Design the floor and both end walls of a small rover's box, 210 wide, 252 long and 62 mm high outside. Datum: middle of the underside, x across, y rearward, z up.

- Side walls stand between the ends, outer faces at x ±105. M3 screws join them to the floor at x ±97, y -60, 0, 60; M6 screws to both ends at x ±72, z 39.5.
- Lid: M3 at x -97, 0, 97, y ±110, at the top.
- Floor: M3 mounts at (±50, -60), (±50, 0) and (±80.5, 45).
- Front: 15 mm view hole at z 31; M4 screws at x ±23, z 17 and 45; 10 mm lamps at x ±53, z 26.
- Rear: 8 mm socket at x 0 and 10 mm lamp at x 25, both z 41; 6.35 mm antenna socket at x -92, z 39.5; M6 switches at x ±70, y 121, z 57, facing 45 degrees up and back.

The loaded rover weighs 9 kg and works in splashes. We need 200 a year.

One piece of sheet can be floor, end walls and lid flanges at once, which leaves no joint across the floor. I use 2 mm 5052-H32 aluminium: it folds well, stays light and needs no special tool at 200 a year. It is laser cut, folded and anodised.

The switches need a face at 45 degrees, so the top rear corner becomes a 10 mm bevel. Repeating it at all four corners gives eight equal 45 degree bends, each with an inside radius of one sheet thickness.

At the top the sheet turns inward by 15 mm. That puts the lid's fixings 9 mm from the flange's free edge. Sheet this thin holds little thread, so the M3 mounts are 4.2 mm holes for clinched parts. Those in the flanges lie about 2 mm from a bend, and are drilled after folding so that they stay round. All other holes are plain clearance holes. The two for the switches also lie about 2 mm from the bends on either side, and have only 0.2 mm of play, so they too are drilled after folding.

The part in CadQuery (millimetres):

```python
"""Tub. Floor, both end walls and their top flanges, folded from one sheet."""

from math import sqrt
import cadquery as cq

SHEET = 2
BEND_R = 2
CUT_PLAY = 0.4
BOX_W = 210
BOX_L = 252
BOX_H = 62
FACET = 10
FLANGE = 15
FOOT_SCREWS = (-60, 0, 60)
TIE_X, TIE_Z = 72, 39.5  # M6 button screws in the end walls
LID_X = 97
LID_Y = 110
M3 = 3.4
M4 = 4.5
M6 = 6.6
CLINCH_M3 = 4.2
END_SCREWS = [(x, y) for y in (-LID_Y, LID_Y) for x in (-LID_X, 0, LID_X)]
FLOOR_SCREWS = [(x, y) for x in (-LID_X, LID_X) for y in FOOT_SCREWS]
BEZEL_Z = BOX_H / 2
BEZEL_PITCH = (46, 28)
LENS_HOLE = 15
LAMP_X = 53
LAMP_Z = 26
LAMP_THREAD = 10
SWITCH_X = 70
SWITCH_HOLE = 6.2
ANTENNA_X = -92
ANTENNA_HOLE = 6.7
SOCKET_Z, SOCKET_HOLE, CHARGE_LAMP_X = 41, 8.4, 25  # for the plug of a 19 V mains adapter, and the lamp that burns while it charges
LAMPS = [(-1, -LAMP_X, LAMP_Z), (-1, LAMP_X, LAMP_Z), (1, CHARGE_LAMP_X, SOCKET_Z)]  # end, x, z
BOARD_Y = -30
BOARD_PITCH = (100, 60)
BATTERY_Y = 45
STRAP_X = 80.5


def grid(w, h, y=0):
    return [(a * w / 2, y + b * h / 2) for a in (-1, 1) for b in (-1, 1)]


def end_profile(inset):
    """The four corners (y, z) of the box's rear end, from the floor up."""
    y, facet = BOX_L / 2 - inset, FACET - inset * (2 - sqrt(2))
    return [(y - facet, inset), (y, inset + facet), (y, BOX_H - inset - facet), (y - facet, BOX_H - inset)]


def prism(inset, radius):
    """The box's closed outline, inset and with rounded bends, over the full width."""
    rear = end_profile(inset)
    front = [(-y, z) for y, z in rear[::-1]]
    return cq.Workplane("YZ").polyline(front + rear).close().extrude(BOX_W / 2, both=True).edges("|X").fillet(radius)


BOARD_SCREWS, STRAP_SCREWS = grid(*BOARD_PITCH, BOARD_Y), [(-STRAP_X, BATTERY_Y), (STRAP_X, BATTERY_Y)]
TIES = [(x, TIE_Z, M6) for x in (-TIE_X, TIE_X)]
FLOOR_HOLES = [(*p, M3) for p in FLOOR_SCREWS] + [(*p, CLINCH_M3) for p in BOARD_SCREWS + STRAP_SCREWS]
LAMP_HOLES = [(x, z, LAMP_THREAD + CUT_PLAY) for _, x, z in LAMPS]
FRONT_HOLES = [*TIES, (0, BEZEL_Z, LENS_HOLE), *LAMP_HOLES[:2]]
BEZEL_SCREWS = grid(*BEZEL_PITCH, BEZEL_Z)
REAR_HOLES = [*TIES, (0, SOCKET_Z, SOCKET_HOLE), (ANTENNA_X, TIE_Z, ANTENNA_HOLE), LAMP_HOLES[2]]
SWITCH_PLANES = [cq.Plane((x, (BOX_L - FACET) / 2, BOX_H - FACET / 2), (1, 0, 0), (0, 1, 1)) for x in (-SWITCH_X, SWITCH_X)]

# the opening between the top flanges
opening = cq.Workplane("XY", origin=(0, 0, BOX_H)).box(BOX_W, BOX_L - 2 * (FACET + FLANGE), BOX_H)
tub = prism(0, BEND_R + SHEET).cut(prism(SHEET, BEND_R)).cut(opening)

for plane, holes in ((cq.Workplane("XY"), FLOOR_HOLES),
                     (cq.Workplane("XY", origin=(0, 0, BOX_H)), [(*p, CLINCH_M3) for p in END_SCREWS]),
                     (cq.Workplane("XZ", origin=(0, -BOX_L / 2, 0)), FRONT_HOLES + [(*p, M4) for p in BEZEL_SCREWS]),
                     (cq.Workplane("XZ", origin=(0, BOX_L / 2, 0)), REAR_HOLES),
                     *[(cq.Workplane(p), [(0, 0, SWITCH_HOLE)]) for p in SWITCH_PLANES]):
    for x, y, d in holes:
        plane = plane.moveTo(x, y).circle(d / 2)
    tub = tub.cut(plane.extrude(SHEET, both=True))

result = tub
```
